Two hand-turned screws lock the swivel of a bench vise; 10,000 a year in all. Take the seat on the vise body as zero height.

The seat is a flat-bottomed recess 13 mm across, with an 8.5 mm hole. Below, a loose ring with an M8 thread lies from −14.5 to −32.5 mm. The screw draws it up with 1.6 kN when the user puts 50 N on a small cross bar, about 50 mm out.

The bar is 6 mm wire that slides through the screw's head, and its ends are pinched to 8 mm once it is in. Fingers must get under it, above the body's flange. A wall stands 15 mm from the screw's axis. From 59 mm up an anvil overhangs to 8.5 mm from the axis, and the screw has to go in from above, past its edge. Oily hands, filings, frequent use.

The load is light, 1.6 kN on an M8 thread or about 44 MPa, so the choice is free-cutting steel 11SMnPb30, turned from bar and zinc plated.

The shank is 30 mm long and reaches 15.5 mm into the ring. The anvil's edge sets the head: at 15.5 mm in diameter it passes with 0.75 mm to spare. That is too wide for the 13 mm recess, so the head stands on a collar 12.5 mm across and 3.5 mm high, which bears on the seat. On a plain collar, the 0.4 mm radius at the root would be 8.8 mm across at the seat and ride on the sharp edge of the 8.5 mm hole. The collar's face is therefore undercut 0.5 mm deep, out to 9.5 mm across, and the radius lies at the bottom of the undercut, ending 0.1 mm above the seat. Only the 8 mm shank enters the hole. The collar sits flat even with the shank against the side of the hole, 0.25 mm off centre: the hole's edge then reaches 4.5 mm from the screw's axis, and the undercut 4.75 mm. The face that is left is about 52 mm² and carries the 1.6 kN at about 31 MPa.

The head's top is 32.5 mm above the seat. The cross hole is 23 mm above the seat, which puts the bar high enough for fingers to reach beneath it. The hole is 6.8 mm, so a plated 6 mm bar slides freely but its 8 mm ends cannot pass. A 0.6 mm chamfer breaks the head's edges for the hand.

CAD program (FreeCAD, mm):

```python
"""Lock screw. The collar under the head stands on z = 0, and the shank points to -z."""

import math

import FreeCAD as App
import Part
from FreeCAD import Vector

LOCK_D = 15.5
LOCK_H = 32.5
LOCK_EDGE = 0.6
LOCK_THREAD = 8
LOCK_L = 30
LOCK_TIP = 0.9
COLLAR_D = 12.5
COLLAR_H = 3.5
COLLAR_R = 0.4
UNDERCUT_D = 9.5  # lifts the root radius clear of the sharp edge of the body's hole
UNDERCUT_H = 0.5
BAR_Z = 23
BAR_HOLE = 6.8

shank, collar, head = LOCK_THREAD / 2, COLLAR_D / 2, LOCK_D / 2


def polyline(*points):
    return Part.makePolygon([Vector(x, 0, z) for x, z in points])


def root_arc(x, z):
    """Root radius between the cylinder of radius x and the shoulder at height z."""
    d = COLLAR_R * (1 - math.sqrt(0.5))
    return Part.Arc(
        Vector(x, 0, z - COLLAR_R),
        Vector(x + d, 0, z - d),
        Vector(x + COLLAR_R, 0, z),
    ).toShape()


profile = Part.Wire([
    polyline(
        (0, -LOCK_L),
        (shank - LOCK_TIP, -LOCK_L),
        (shank, -LOCK_L + LOCK_TIP),
        (shank, UNDERCUT_H - COLLAR_R),
    ),
    root_arc(shank, UNDERCUT_H),
    polyline(
        (shank + COLLAR_R, UNDERCUT_H),
        (UNDERCUT_D / 2, UNDERCUT_H),
        (UNDERCUT_D / 2, 0),
        (collar, 0),
        (collar, COLLAR_H - COLLAR_R),
    ),
    root_arc(collar, COLLAR_H),
    polyline(
        (collar + COLLAR_R, COLLAR_H),
        (head - LOCK_EDGE, COLLAR_H),
        (head, COLLAR_H + LOCK_EDGE),
        (head, LOCK_H - LOCK_EDGE),
        (head - LOCK_EDGE, LOCK_H),
        (0, LOCK_H),
        (0, -LOCK_L),
    ),
])
screw = Part.Face(profile).revolve(Vector(0, 0, 0), Vector(0, 0, 1), 360)

bar_hole = Part.makeCylinder(
    BAR_HOLE / 2, 2 * LOCK_D, Vector(0, -LOCK_D, BAR_Z), Vector(0, 1, 0)
)

result = screw.cut(bar_hole)
Part.show(result)
```
